We need 2,000 a year of the fixed upper leg tube for a telescopic bicycle fork. One tube of each pair is an air cylinder, the other an oil cylinder; one design must serve both.

Measure from the foot.
- The crown's bore is 31.84 mm and holds the tube from 259.5 mm up to a ledge at 289 mm.
- Two sliding bushes, bore 32.00 mm and 12 mm long, start 0.3 and 90.3 mm up at full extension and travel 140 mm upward.
- Pistons with 26.7 mm bodies slide inside. The air piston's O-ring stands 27.9 mm across before fitting and is made for a 27 mm bore.
- Closures at both ends have M29 × 1 male threads reaching up to 8.5 mm in, and O-rings 27.8 mm across, 17 mm from the oil cylinder's foot and 15 mm from each tube's top.

Internal pressure peaks at 105 bar. Braking bends each tube by 283 N·m at the crown. Grit gets past the wipers at times.

The outside has to slide and resist grit, the inside has to seal, and the whole tube bends. Drawn 7075-T6 tube is threaded, honed, centreless ground, hard anodised and polished.

The outside is 31.92 mm: 0.08 mm tight in the crown and 0.08 mm free in the bushes, so one ground diameter serves both. With a 27 mm bore the section modulus is 1,558 mm³, and 283,000 / 1,558 = 182 MPa at the crown. Pressure adds little: 10.5 MPa × 13.5 / 2.46 = 58 MPa of hoop stress.

Both ends are tapped M29 × 1 for 10 mm. The thread's core is 28 mm, wider than the O-rings as they stand free, so they pass without being cut. A 1.5 mm taper then squeezes them into the bore, ending 13.5 mm from each end, short of where the closures seal.

The length is 289 mm, so the lower bush stays fully covered at full extension.

The part in CadQuery (millimetres):

```python
"""Stanchion."""

import cadquery as cq

STANCHION_D, STANCHION_PLAY = 32, 0.08
STANCHION_L, BORE = 289, 27
END_THREAD, END_PITCH, END_THREAD_L, END_CORE_L = 29, 1, 10, 12
SLIDE_D = STANCHION_D - STANCHION_PLAY

core = END_THREAD - END_PITCH

tube = (
    cq.Workplane("XY")
    .circle(SLIDE_D / 2)
    .extrude(STANCHION_L)
    .edges("%CIRCLE")
    .chamfer(0.3)
    .faces(">Z")
    .workplane(origin=(0, 0, STANCHION_L))
    .hole(BORE)
)

end_bore = (
    cq.Workplane("XZ")
    .polyline(
        [
            (0, 0),
            (END_THREAD / 2, 0),
            (END_THREAD / 2, END_THREAD_L),
            (core / 2, END_THREAD_L),
            (core / 2, END_CORE_L),
            (BORE / 2, END_CORE_L + 1.5),  # lead-in for the O-rings
            (0, END_CORE_L + 1.5),
        ]
    )
    .close()
    .revolve(360, (0, 0, 0), (0, 1, 0))
)

result = tube.cut(end_bore).cut(end_bore.mirror("XY").translate((0, 0, STANCHION_L)))
```
